Reels of 16 mm tape stand on edge in a rack and must turn easily as the machine pulls the tape. Each rests on two of these rollers, one on each of two level axles 133 mm apart.

- Reel: 178 across, at least 16.4 between its flanges, up to 22.4 over them. It should run on its flanges' rims.
- Axle: plain steel rod, 6 across, fixed. It carries a whole row of rollers for neighbouring reels.
- Slot: 24.5 from middle to middle of the 2 mm dividing rods. These pass near the reel's centre, so they don't steady its foot.
- Load: a full reel weighs up to 4 N.

There is no grease, and dust from paper tape gets everywhere. Reels are dropped in by hand, many times a day. Twelve a machine, 3,600 a year. I'd like no loose spacers on the axles.

With the axles 133 mm apart, each roller bears about 0.7 of the reel's weight, or 2.8 N. Acetal runs dry on steel at that load, and a simple two-part mould suits 3,600 a year.

The flanges' rims ride on a hub 11 mm across. The hub is 24.4 mm long and fills its slot but for 0.1, so each roller keeps the next in place and the axle needs no spacers.

In the middle stands a disc, 20 across and 7 wide, which reaches 4.5 mm up between the flanges. The dividers hold the reel only near its centre; at the foot the disc stops it after 4.7 mm either way, so the widest reels can still touch each other there.

The mould parts round the disc's middle, and everything tapers away from there by 0.6° or more. The bore is 6.3 mm at the middle and opens toward both ends. Between hub and rim the disc is thinned to a 2 mm web, about as thick as the walls beside it, against sink marks.

The part in FreeCAD (millimetres):

```python
"""Reel roller 16."""

import math
import FreeCAD as App
import Part
from FreeCAD import Vector

DRAFT = 0.6  # degrees, on moulded walls
SLOPE = math.tan(math.radians(DRAFT))
ROOT_CHAMFER = 0.3  # in the hidden inside corners of small mouldings
TIE_D = 6
REEL_PITCH = {8: 15.5, 12: 19.5, 16: 24.5}
REEL_ROLLER_D, REEL_DISC_W, REEL_HUB_D = 20, 7, 11


def turned(corners):
    """Revolves the corners (radius, z) about z."""
    points = [Vector(r, 0, z) for r, z in corners]
    section = Part.Face(Part.makePolygon(points + points[:1]))
    return section.revolve(Vector(0, 0, 0), Vector(0, 0, 1), 360)


def both_halves(face):
    """A profile from its upper half, which starts and ends on the middle plane."""
    return face + [(r, -z) for r, z in face[-2:0:-1]]


def reel_roller(tape):
    """The disc runs between a reel's flanges, whose rims ride on the two hubs. The hubs fill the slot, so each roller keeps the next in its place."""
    bore, rim, hub, c = TIE_D / 2 + 0.15, REEL_ROLLER_D / 2, REEL_HUB_D / 2, ROOT_CHAMFER
    end, disc = REEL_PITCH[tape] / 2 - 0.05, REEL_DISC_W / 2
    # drafted both ways from its middle
    piece = turned(both_halves([
        (bore, 0),
        (bore + end * SLOPE, end),
        (hub - end * SLOPE, end),
        (hub, 1 + c),
        (hub + c, 1),
        (8 - c, 1),
        (8, 1 + c),
        (8.1, disc),
        (rim - 0.1, disc),
        (rim, 0),
    ]))
    disc_edges = [e for e in piece.Edges
                  if isinstance(e.Curve, Part.Circle) and abs(e.Curve.Radius - (rim - 0.1)) < 1e-4]
    return piece.makeFillet(0.8, disc_edges)


result = reel_roller(16)
Part.show(result)
```
